Two drives make a robot's shoulder: the first swings the arm forward, the second lifts it sideways. Your part joins their outputs. Each gives 90 N m at peak.

Zero is the first drive's front face, z outward along its axis, y back.

- First output: face at z 7.
- Second output: axis parallel to y at z 97, face at y 30.
- Both: 14 mm spigot, six M4 on a 38 circle, 4 mm dowel on that circle, toward +y on the first and +z on the second.
- Stop pin: 6 mm, fixed, radius 38.5, z 6 to 12, on the +y side at mid-travel. Catch it 118° to either side.
- Chest cover: at z 25, with a 58 mm opening.
- Arm cover: turns at radius 53 about the second axis; its slot admits you up to y 44. 36 mm down the arm it is still 101 mm wide, and the arm swings 10° inward.

A 2.8 mm cable runs from the first bore to the second. Midway, a rubber sleeve, 7 mm across and 8 long, holds it and is bonded into your part. Make 100 a year.

The two output faces stand square to each other, so the part is an elbow: a hub on the first drive and a cheek behind the second. I mill it from 7075 in one piece, which keeps the axes square without a joint between them.

The hub is 53 mm in diameter and passes the cover's 58 mm opening. Beyond the cover, a slab from z 26 to 41 leads back to the cheek. It ends 56 mm from the second axis, 3 mm clear of the arm cover's round. The cover's side has no such room: with the arm 10° inward it reaches 50.5 cos 10° + 36 sin 10° = 56 mm, just at the slab's edge, and would touch a sharp one. So the slab's edge at z 41 has a 3 mm chamfer along both long sides and on round the front end, which leaves about 0.8 mm. The cheek is 13 mm thick, from y 30 to 43, and fits the cover's slot.

At the hub's foot sits a disc of 83 mm, 6 mm thick. A curved track is cut out of it for the stop pin, and the lug that remains catches the pin at both ends.

For the cable, a 10 mm hole leads from the hub's bore to the back. From there a groove, 7 wide and 9 deep, takes it to the second bore.

CAD program (CadQuery, mm):

```python
"""Shoulder yoke."""

import math
import cadquery as cq

SHOULDER_X = 213
SHOULDER_PITCH_RANGE = (-170, 60)
ARM_STOP_R = 38.5
SHOULDER_DRIVE_X = 116
SHOULDER_ROLL_Y = 19
YOKE_T = 13
YOKE_GRIP = 14
YOKE_GAP = 56
YOKE_CHAMFER = 3  # keeps the slab off the arm cover's side when the arm swings inward
SEAT = 0.02
OVERRUN = 3
STOP_PIN_D = 6
CLEARANCE = 4.5  # M4
COUNTERBORE = 8.0

LIMB_FACE = 7  # the output face
SHOULDER_FACE = 11
SHOULDER_GRIP = 4  # of a link under sunk screw heads
HUB = 53  # the collars that clamp the bearing's inner ring
SPIGOT = 14
FLANGE_COUNT, FLANGE_CIRCLE, FLANGE_THREAD = 6, 38, 4  # screws into the hub of the planet carrier


def polar(radius, degrees):
    return radius * math.cos(math.radians(degrees)), radius * math.sin(math.radians(degrees))


def arc_stroke(plane, width, radius, start, end):
    """A round-ended band along an arc about the origin."""
    inner, outer, middle = radius - width / 2, radius + width / 2, (start + end) / 2

    def tip(angle, way):
        x, y = polar(radius, angle)
        dx, dy = polar(width / 2, angle + way * 90)
        return x + dx, y + dy

    return (
        plane.moveTo(*polar(outer, start))
        .threePointArc(polar(outer, middle), polar(outer, end))
        .threePointArc(tip(end, 1), polar(inner, end))
        .threePointArc(polar(inner, middle), polar(inner, start))
        .threePointArc(tip(start, -1), polar(outer, start))
        .close()
    )


YOKE_REACH, YOKE_ROOT = SHOULDER_X - SHOULDER_DRIVE_X, SHOULDER_ROLL_Y + SHOULDER_FACE
YOKE_TUNNEL = YOKE_GAP + 7.5  # the cable's way from the pitch bore to the back, from the shoulder centre

r, top, back = HUB / 2, YOKE_REACH - YOKE_GAP, YOKE_ROOT + YOKE_T
flank = ARM_STOP_R - r + 0.3
swing = (SHOULDER_PITCH_RANGE[1] - SHOULDER_PITCH_RANGE[0]) / 2 + OVERRUN - math.degrees((flank - STOP_PIN_D / 2) / ARM_STOP_R)

base = cq.Workplane("XY", origin=(0, 0, LIMB_FACE))

# leaves the lug that meets the stop pin
lug = base.circle(ARM_STOP_R + STOP_PIN_D / 2).extrude(6).cut(
    arc_stroke(base, 2 * flank, ARM_STOP_R, 90 - swing, 90 + swing).extrude(top - LIMB_FACE)
)

# the hub, which is also the slab's round front end
hub = base.circle(r).extrude(top - LIMB_FACE).faces(">Z").edges().chamfer(YOKE_CHAMFER)

slab = (
    cq.Workplane("XZ")
    .polyline([
        (r, top - 15), (r, top - YOKE_CHAMFER), (r - YOKE_CHAMFER, top),
        (YOKE_CHAMFER - r, top), (-r, top - YOKE_CHAMFER), (-r, top - 15),
    ])
    .close()
    .extrude(-back)
)

# the chamfer ends at the cheek
cheek = (
    cq.Workplane("XZ", origin=(0, YOKE_ROOT, 0))
    .moveTo(r, top - YOKE_CHAMFER)
    .lineTo(r, YOKE_REACH)
    .threePointArc((0, YOKE_REACH + r), (-r, YOKE_REACH))
    .lineTo(-r, top - YOKE_CHAMFER)
    .close()
    .extrude(-YOKE_T)
)

part = lug.union(hub).union(slab).union(cheek)

# the register, the screw holes and the dowel hole on the limb drive
limb_seat = cq.Workplane("XY", origin=(0, 0, top))
part = (
    part.copyWorkplane(limb_seat)
    .pushPoints([(0, 0)])
    .hole(SPIGOT)
    .copyWorkplane(limb_seat)
    .polarArray(FLANGE_CIRCLE / 2, 0, 360, FLANGE_COUNT)
    .cboreHole(CLEARANCE, COUNTERBORE, top - LIMB_FACE - YOKE_GRIP)
    .cut(base.center(0, FLANGE_CIRCLE / 2).circle((FLANGE_THREAD + SEAT) / 2).extrude(13))
)

# the same on the shoulder drive
shoulder_seat = cq.Workplane(cq.Plane(origin=(0, back, YOKE_REACH), xDir=(-1, 0, 0), normal=(0, 1, 0)))
part = (
    part.copyWorkplane(shoulder_seat)
    .pushPoints([(0, 0)])
    .hole(SPIGOT)
    .copyWorkplane(shoulder_seat)
    .polarArray(FLANGE_CIRCLE / 2, 0, 360, FLANGE_COUNT)
    .cboreHole(CLEARANCE, COUNTERBORE, YOKE_T - SHOULDER_GRIP)
    .copyWorkplane(shoulder_seat)
    .pushPoints([(0, FLANGE_CIRCLE / 2)])
    .hole(FLANGE_THREAD + SEAT)
)

# the cable's way
tunnel = cq.Workplane("XZ", origin=(0, 0, YOKE_REACH - YOKE_TUNNEL)).circle(5).extrude(-back)
groove = cq.Workplane("XY").box(7, 9, YOKE_TUNNEL, centered=(True, False, False)).translate((0, back - 9, YOKE_REACH - YOKE_TUNNEL))

result = part.cut(tunnel).cut(groove)
```
